One idle roller of a toy's rubber belt turns in front of a brick wall. This part carries it.

Positions are from the wall's front face, forward positive.
- The ABS wall is 7.8 mm thick. Its hole is 4.9 across, with a counterbore 6.2 across and 0.8 deep on both faces.
- The roller starts at 0.2 and ends at 14.2. Its cross-shaped hole runs from 0.2 to 7.6, for 1.8 mm arms, and grips a shaft 4.7 mm over the tips. Ahead of that it is open, 7.4 across.
- The part goes in from behind, must not pull through, and must not stand out behind the wall or ahead of the roller.
- The belt loads the roller with up to 4 N at 7.5, at 160 rpm, without oil.
- 20,000 a year.

The roller keys on a cross and the wall offers a round hole, so one cross-shaped shank serves both: 4.7 mm over its tips, with 1.8 mm arms. It turns in the wall on its four tips with 0.2 mm of play. Acetal runs dry on ABS at this speed.

The bending is greatest where the hole proper begins, 0.8 mm inside the wall: 4 × 8.3 = 33 N mm. On this cross that gives about 5 MPa, a small part of what acetal takes.

A stop at the rear, 5.9 across and 0.7 thick, runs in the 0.8 mm counterbore. As drawn, it misses one need: its rear is level with the wall's back, and the roller can slide back 0.2 mm before it meets the wall, so the stop can stand out behind by 0.2 mm. Before the part is made, 0.3 mm must come off the stop's rear; at 0.4 mm thick it stays 0.1 mm inside, and the part is 15.7 mm long. As drawn, the whole part is 16 mm long. Its end lies 0.6 mm past the roller's hole, so the shank fills the hole, and the open front hides the tip. The tip has a lead-in for pushing the roller on.

The mould parts along two arms of the cross. A flat on the stop takes the gate, so its scar can't rub in the counterbore.

The model, in build123d:

```python
"""Short axle along +x, which points forward. x = 0 is the stop's rear face, 7.8 behind the wall's front face."""

from build123d import *

PITCH = 8
GAP = 0.1  # play a side in the wall's hole
HOLE_D = 4.9
AXLE_D = HOLE_D - 2 * GAP  # 0.1 under the 4.8 of standard toy-brick axles, so that it runs in a moulded hole
AXLE_ARM, LEAD_IN = 1.8, 0.3
SHORT_AXLE_L = 2 * PITCH
COLLAR_D, COLLAR_H = 5.9, 0.7
LOW = (Align.CENTER, Align.CENTER, Align.MIN)


def spun(*points):
    """A solid of revolution about z from (radius, z) points."""
    with BuildPart() as solid:
        with BuildSketch(Plane.XZ):
            Polygon(*points, align=None)
        revolve(axis=Axis.Z)
    return solid.part


def cross(arm=AXLE_ARM, across=AXLE_D):
    with BuildSketch() as section:
        Rectangle(2 * across, arm)
        Rectangle(arm, 2 * across)
        Circle(across / 2, mode=Mode.INTERSECT)
    return section.sketch


def cross_shank(x0, x1):
    """A cross axle along x with a lead-in at x1."""
    section, r = cross(), AXLE_D / 2 + GAP
    point = spun((r - GAP - 2 * LEAD_IN, x1), (r, x1 - GAP - 2 * LEAD_IN), (r, x1))
    with BuildPart() as shank:
        extrude(section.moved(Pos(0, 0, x0)), amount=x1 - x0)
        add(point, mode=Mode.SUBTRACT)
    return shank.part.rotate(Axis.Y, 90)


length = SHORT_AXLE_L

shank = cross_shank(COLLAR_H, length)
with BuildPart() as piece:
    Cylinder(COLLAR_D / 2, COLLAR_H, rotation=(0, 90, 0), align=LOW)
    split(bisect_by=Plane.XZ.offset(-AXLE_D / 2))
    add(shank)

result = piece.part
```
